Design the gear on the motor that turns a robot on its base. Distances run along the motor shaft from its collar.
- Shaft: 22 mm, ending at 50 mm, with a 6 mm key and an M6 thread in its end.
- Mating gear: module 2, 79 teeth, hardened, 108 mm from the shaft's axis, its teeth from 39 to 57 mm.
- The housing round the teeth narrows to 72 mm at its floor, which lies at 63 mm. Nothing may stand out past the teeth's end face by more than 2 mm.
- Torque 10 N m in normal work and 25 N m at peak, in both directions, at up to 2,900 rpm.
- It runs in grease, two shifts a day.
- It must come off the shaft for service.

A centre distance of 108 mm at module 2 makes 108 teeth in all, so this gear has 29. At peak the tooth force is 25 / 0.029 = 860 N. The teeth are hobbed in 16MnCr5 and case-hardened, to wear as well as their hardened mate. Their flanks are then ground, since hardening warps them and at 2,900 rpm they mesh at 0.029 x 304 = 8.8 m/s. They run from 37 to 59 mm, 2 mm past the other gear at each end, so small errors in height don't narrow the contact.

A plain 38 mm hub carries them out from the collar. The bore is ground after hardening, and its keyway is broached right through.

The washer's seat lies at 50.5 mm, half a millimetre past the shaft's end, so the M6 screw clamps the pinion against the collar. A recess of 32 x 8.5 mm sinks washer and head below the end face. The rim left under the tooth roots is (53 - 32) / 2 = 10.5 mm thick.

The part in CadQuery (millimetres):

```python
"""J1 pinion."""

import math
import cadquery as cq

SERVO_SHAFT, SERVO_SHAFT_LENGTH, SERVO_KEY = 22, 55, 6
COLLAR_H = 5
KEY_DEPTH = 2.8  # DIN 6885, depth in the hub

J1_MODULE = 2
J1_PINION_TEETH = 29


def tooth_points(module, teeth, backlash):
    """Half of one involute tooth as (radius, angle from its middle), from root to tip."""
    pitch, alpha = module * teeth / 2, math.radians(20)
    base, root, tip = pitch * math.cos(alpha), pitch - 1.25 * module, pitch + module
    half = (math.pi * module / 2 - backlash) / (2 * pitch) + math.tan(alpha) - alpha
    radii = [max(base, root) + (tip - max(base, root)) * k / 3 for k in range(4)]
    flank = [(r, half - math.tan(math.acos(base / r)) + math.acos(base / r)) for r in radii]
    return ([(root, half)] if root < base else []) + flank


def gear_outline(module, teeth, backlash):
    """A tooth stands on +x."""
    half, corners = tooth_points(module, teeth, backlash), []
    for k in range(teeth):
        corners += [(r, 2 * math.pi * k / teeth - a) for r, a in half] + [(r, 2 * math.pi * k / teeth + a) for r, a in half[::-1]]
    return [(r * math.cos(a), r * math.sin(a)) for r, a in corners]


def spur(module, teeth, a, b):
    return cq.Workplane("XY", origin=(0, 0, a)).polyline(gear_outline(module, teeth, 0.05 * module)).close().extrude(b - a)


PINION_SEAT, PINION_FACE, PINION_HUB, PINION_RECESS = SERVO_SHAFT_LENGTH - COLLAR_H + 0.5, 22, 38, (32, 8.5)  # washer and screw head lie in the recess
PINION_LENGTH = PINION_SEAT + PINION_RECESS[1]

bore = cq.Workplane("XY").circle((SERVO_SHAFT + 0.02) / 2).extrude(PINION_LENGTH)
keyway = cq.Workplane("XY").box(SERVO_KEY, SERVO_SHAFT / 2 + KEY_DEPTH, PINION_LENGTH, centered=(True, False, False))
recess = cq.Workplane("XY", origin=(0, 0, PINION_SEAT)).circle(PINION_RECESS[0] / 2).extrude(PINION_RECESS[1])

pinion = (
    cq.Workplane("XY")
    .circle(PINION_HUB / 2)
    .extrude(PINION_LENGTH - PINION_FACE)
    .union(spur(J1_MODULE, J1_PINION_TEETH, PINION_LENGTH - PINION_FACE, PINION_LENGTH))
    .cut(bore)
    .cut(keyway)
    .cut(recess)
)

result = pinion
```
